In a robot's wheel hub, two ball bearings with outer rings of 62 mm share one aluminium bore of 61.98 mm. This part keeps those outer rings apart: taking the inboard bearing's inner-facing side as zero, its far side is at 14 mm and the next bearing starts at 36 mm. The housing's shoulder behind the first bearing has a bore of 56 mm. A 41 mm sleeve turns with the axle inside the gap and must not be touched. When the tyre scrubs sideways, about 400 N passes from one outer ring to the other. The space is sealed and greased. 120 are needed a year.

The length is the only close size: 22 mm, the same as the sleeve between the inner rings. If the two differed, tightening one pair of rings would load the balls sideways.

It is turned from 6061-T6 tube. The outside is 61.8 mm, so it slides freely through a bore in which the bearings are a press fit. The inside is 56 mm, like the housing's shoulder, so the first bearing's outer ring is backed over the same band from both sides. That leaves 7.5 mm all round the turning sleeve.

The wall of 2.9 mm leaves about 425 mm² of end face between the chamfers, so 400 N is under 1 MPa. Edges are chamfered 0.3 mm, which keeps burrs off the bearing faces.

The part in CadQuery (millimetres):

```python
"""Outer spacer. z = 0 is its end on the inboard bearing, 14 mm outboard of the brief's zero.
BEARING_AT counts from a point 16 mm inboard of that zero."""

import cadquery as cq

HUB_PILOT = 56
BEARING_D = 62
BEARING_W = 14
BEARING_AT = (16, 52)


def tube_ring(outside, inside, length, edge=0):
    ring = cq.Workplane("XY").circle(outside / 2).circle(inside / 2).extrude(length)
    if edge:
        ring = ring.edges("%CIRCLE").chamfer(edge)
    return ring


SPACER_L = BEARING_AT[1] - BEARING_AT[0] - BEARING_W
OUTER_SPACER = (BEARING_D - 0.2, HUB_PILOT, SPACER_L, 0.3)

result = tube_ring(*OUTER_SPACER)
```
